Design the cover of a drone's infrared obstacle sensor. Datum: its upright axis, z = 0 at the cover's lower rim; x runs to the left and y to the rear.

A circuit board, 21 x 22.4 mm with corners of 3 mm radius, lies inside with its upper face at z 3.2. It carries four emitters that shine level ahead, behind, left and right, and one receiver in the middle, 3.9 mm high. Leave 8.7 x 7 mm free round the receiver and a beam 4.2 mm wide for each emitter. No light may go from emitter to receiver inside.

Each emitter looks out through an arched window, 1.15 mm thick, which runs from the rim up to z 6.8 and is 5.9 mm wide at its foot and 5.6 at its top. Its lens is centred at z 4.0, and it has a flange behind the wall, 7.6 mm wide and 1.0 thick. The receiver looks up into a round skylight, 4.6 mm across, with a ledge 0.5 mm wide and high that seats under the roof.

A floor plate closes the cover from below; two 1.4 mm screws at (7.4, 8.4) and (-7.4, -8.4) come up through plate and board. It sits in the open air, in dry weather. 100,000 a year.

Stray light is the main problem, so the walls that block it are moulded into the cap, in ABS coloured with carbon black; many dark dyes let infrared through. A shroud surrounds the receiver and a hood covers each emitter, with walls 1.1 mm thick. They hang from the roof. The hoods end at z 3.2, where the board lies against them, but the screws don't press it there: the bosses end at z 3.2 too, and stand outside the walls. A board may be bowed by 0.75%, which is 0.17 mm over the 22.4 mm between the screws, and a dry shroud would leak light through that slit. So the shroud ends 0.2 mm short of the board, at z 3.4, and is sealed to it with black neutral-cure silicone, which is coloured with carbon black too. A round bead, 0.5 mm across, is laid along the whole end of the shroud just before the board goes in. It bridges the 0.37 mm over a bowed board. Over a flat one, its section of 0.20 mm² fits in the 1.1 x 0.2 mm under the wall, so it stays out of the receiver's room. It also glues the board in, so cap and board are replaced together.

The outer wall is 1.0 mm thick. The body is 27.2 mm long and 25.2 wide, with a lug on each side that reaches 15 mm from the axis and gives the side emitters room for their hoods.

The window openings are notches that run down to the rim. The windows slide in from below, and the tool needs no slides. The skylight goes in from below too, through a 4.7 mm hole, and its ledge stops it under the roof.

The screw bosses stand in opposite corners, clear of the four beams.

The model, in CadQuery:

```python
"""Turret cap, drawn at its height in the drone: its lower rim is at z = 58.4, so take 58.4 off for heights over the rim."""

import math
import cadquery as cq

THIN_WALL = 1.0
FINE_DRAFT = 0.6
PLAY = 0.1                                              # across a fit between mouldings, so 0.05 a side
SMALL_SCREW = dict(d=1.4, pilot=1.1, clear=1.6, head=3.0, boss=3.2)
TURRET_BOTTOM = 58.4
TURRET_TOP = 67.6
TURRET = [(8.6, -13.6, 2.5), (12.6, -9.8, 2.5), (12.6, 9.8, 2.5), (8.6, 13.6, 2.5)]
LUG_X, LUG_W, LUG_TOP = 15, 11.5, 66.2
SENSOR_Z, SENSOR_D, WINDOW_T, SKYLIGHT_D = 62.4, 5.6, 1.15, 4.6
TURRET_BOARD_Z = 60.8
BAFFLE_T, SHROUD, HOOD_W, HOOD_BACK = 1.1, (8.7, 7), 4.2, 7.8     # light-tight walls round the receiver and each emitter
SEAL_T = 0.2                                            # room between shroud and board for a bead of black silicone
TURRET_SCREWS = ((7.4, 8.4), (-7.4, -8.4))
SMALL_BOARD_T = 0.8


def slope(angle):
    return math.tan(math.radians(angle))


def both(half):
    """A whole outline from its left half."""
    return list(half) + [(-x, y, r) for x, y, r in reversed(half) if x]


def oblong(w, h, r=0.0, x=0.0, y=0.0):
    return [(x + i * w / 2, y + j * h / 2, r) for i, j in ((1, -1), (1, 1), (-1, 1), (-1, -1))]


def span(x0, x1, y0, y1, r=0.0):
    return oblong(abs(x1 - x0), abs(y1 - y0), r, (x0 + x1) / 2, (y0 + y1) / 2)


def turns(corners):
    """Each corner with the directions into and out of it, and its radius."""
    points = [cq.Vector(x, y) for x, y, _ in corners]
    return [(p, (p - points[k - 1]).normalized(), (points[(k + 1) % len(points)] - p).normalized(), corners[k][2]) for k, p in enumerate(points)]


def inset(corners, by):
    """The outline moved inward, with concentric corners."""
    hand = math.copysign(1, sum(a[0] * b[1] - a[1] * b[0] for a, b in zip(corners, corners[1:] + corners[:1])))
    moved = []
    for p, a, b, r in turns(corners):
        q = p + cq.Vector(-a.y - b.y, a.x + b.x) * (hand * by / (1 + a.dot(b)))
        moved.append((q.x, q.y, r and max(r - by * hand * math.copysign(1, a.cross(b).z), 0.2)))
    return moved


def plan(corners, z=0.0, on="XY"):
    """The wire of an outline, at height z over a plane."""
    path = cq.Workplane(on).workplane(offset=z)
    for k, (p, a, b, r) in enumerate(turns(corners)):
        half = a.getAngle(b) / 2
        start = p - a * (r * math.tan(half))
        path = path.lineTo(start.x, start.y) if k else path.moveTo(start.x, start.y)
        if r:
            middle = p + (b - a).normalized() * (r * (1 / math.cos(half) - 1))
            path = path.threePointArc(middle, p + b * (r * math.tan(half)))
    return path.close().val()


def stack(levels, on="XY"):
    """A ruled body through outlines, given as (z, corners)."""
    return cq.Workplane(obj=cq.Solid.makeLoft([plan(c, z, on) for z, c in levels], True))


def pad(corners, z0, z1, draft, on="XY"):
    """An outline drawn from z0 to z1, narrowing by its draft: a wall, rib or pocket."""
    return stack([(z0, corners), (z1, inset(corners, abs(z1 - z0) * slope(draft)))], on)


AHEAD = "XZ"                                            # heights over this plane run toward the nose
SENSOR_FACES = [(LUG_X, 90), (LUG_X, -90), (-TURRET[0][1], 0), (-TURRET[0][1], 180)]      # distance from the axis; turn from straight ahead


def turret_form(wall=0.0):
    low, body, lugs = TURRET_BOTTOM - wall, inset(both(TURRET), wall), inset(oblong(2 * LUG_X, LUG_W, 1.6), wall)
    form = stack([(low, body), (TURRET_TOP - 0.6 - wall, inset(body, 0.15)), (TURRET_TOP - wall, inset(body, 0.7))])
    return form.union(stack([(low, lugs), (LUG_TOP - 0.5 - wall, inset(lugs, 0.13)), (LUG_TOP - wall, inset(lugs, 0.55))]))


def sensor_arch(grow=0.0, drop=0.0):
    r = SENSOR_D / 2 + grow
    return both([(r + 0.15, TURRET_BOTTOM - drop, 0), (r, SENSOR_Z + r, r - 0.1)])


def baffles():
    """A shroud round the receiver and a hood over each emitter; the hoods end level with the board's upper face, the shroud a seal's thickness over it"""
    board, ceiling = TURRET_BOARD_Z + SMALL_BOARD_T, TURRET_TOP - THIN_WALL / 2
    walls = pad(inset(oblong(*SHROUD, 1), -BAFFLE_T), board, ceiling, -FINE_DRAFT)
    for reach, turn in SENSOR_FACES:
        mouth, back = reach - WINDOW_T - THIN_WALL - 3 * PLAY, HOOD_BACK if reach < LUG_X else SHROUD[0] / 2 + BAFFLE_T
        hood = pad(span(-HOOD_W / 2 - BAFFLE_T, HOOD_W / 2 + BAFFLE_T, -mouth, BAFFLE_T - back), board, ceiling, -FINE_DRAFT)
        room = pad(span(-HOOD_W / 2, HOOD_W / 2, -mouth - 1, -back), board, ceiling, FINE_DRAFT)
        walls = walls.union(hood.rotate((0, 0, 0), (0, 0, 1), turn)).cut(room.rotate((0, 0, 0), (0, 0, 1), turn))
    walls = walls.cut(pad(oblong(*SHROUD, 1), board, ceiling, FINE_DRAFT))
    walls = walls.cut(pad(inset(oblong(*SHROUD, 1), -BAFFLE_T - PLAY), board - 1, board + SEAL_T, 0))      # the seal's room
    return walls.intersect(turret_form(THIN_WALL / 2))


cap = turret_form().cut(turret_form(THIN_WALL))
for reach, turn in SENSOR_FACES:
    notch = pad(sensor_arch(PLAY / 2, 1), reach - 2, reach + 3, 0, AHEAD)
    cap = cap.cut(notch.rotate((0, 0, 0), (0, 0, 1), turn))

boss_bottom = TURRET_BOARD_Z + SMALL_BOARD_T
bosses = (
    cq.Workplane("XY", origin=(0, 0, boss_bottom))
    .pushPoints(TURRET_SCREWS)
    .circle(SMALL_SCREW["boss"] / 2)
    .extrude(TURRET_TOP - THIN_WALL / 2 - boss_bottom, taper=-FINE_DRAFT)
)
pilots = (
    cq.Workplane("XY", origin=(0, 0, TURRET_BOARD_Z))
    .pushPoints(TURRET_SCREWS)
    .circle(SMALL_SCREW["pilot"] / 2)
    .extrude(TURRET_TOP - THIN_WALL - TURRET_BOARD_Z)
)
skylight = cq.Workplane("XY", origin=(0, 0, TURRET_TOP)).circle((SKYLIGHT_D + PLAY) / 2).extrude(-THIN_WALL)

cap = cap.union(bosses).cut(pilots).union(baffles()).cut(skylight)

result = cap
```
